- Job: stiffen the fixed jaw of a bag gripper, a steel plate 476 mm wide, 475 high and 4 thick. Three are used, on its outer face.
- Datum: the plate's lower edge. The frame backs the plate from 395 mm up.
- Positions: on the centreline and 120 mm to each side, between columns of 60 mm windows at 120 mm pitch.
- M6 button heads, 10.5 mm across, hold the plate to the frame at heights 411 and 459, at 20, 100 and 144 mm either side of centre. Lower down, other screw heads begin 11 mm either side of centre.
- Load: 686 N pushes the plate outward at height 34, shared by the three.
- Bags already stacked stand close behind: stay within 20 mm of the plate.
- 300 a year.

Bending peaks where the frame begins: 686 N x 361 mm = 248 N m. The bare plate would give more than 20 mm at the load. Three ribs 12 mm thick and 15 deep raise the section to about 50,600 mm⁴, and the free edges then see about 73 MPa, well inside S355.

Each rib is a flat laser cutting from 12 mm plate, welded on edge. It starts 19 mm above the plate's lower edge at 6 mm deep, because there is little moment there. It grows to full depth at 259 mm, holds that to 449, then tapers back to 6 mm at 467. The top end lies past the upper row of bolts, so the welds finish where the plate is held flat. At 12 mm wide it clears the nearest screw heads by 5 mm.

The model, in CadQuery:

```python
"""Fixed rib. Runs past the jaw bolts, so that its welds end where the plate is not bent.

x is the depth from the plate's outer face. y runs up the plate, whose lower edge lies at y = 41.
"""

import cadquery as cq

RIB_T, RIB_DEPTH, RIB_TIP = 12, 15, 6
RIB_BOTTOM, RIB_KNEE, RIB_SHOULDER, RIB_TOP = 60, 300, 490, 508

result = (
    cq.Workplane("XY")
    .polyline([
        (0, RIB_BOTTOM),
        (RIB_TIP, RIB_BOTTOM),
        (RIB_DEPTH, RIB_KNEE),
        (RIB_DEPTH, RIB_SHOULDER),
        (RIB_TIP, RIB_TOP),
        (0, RIB_TOP),
    ])
    .close()
    .extrude(RIB_T)
)
```
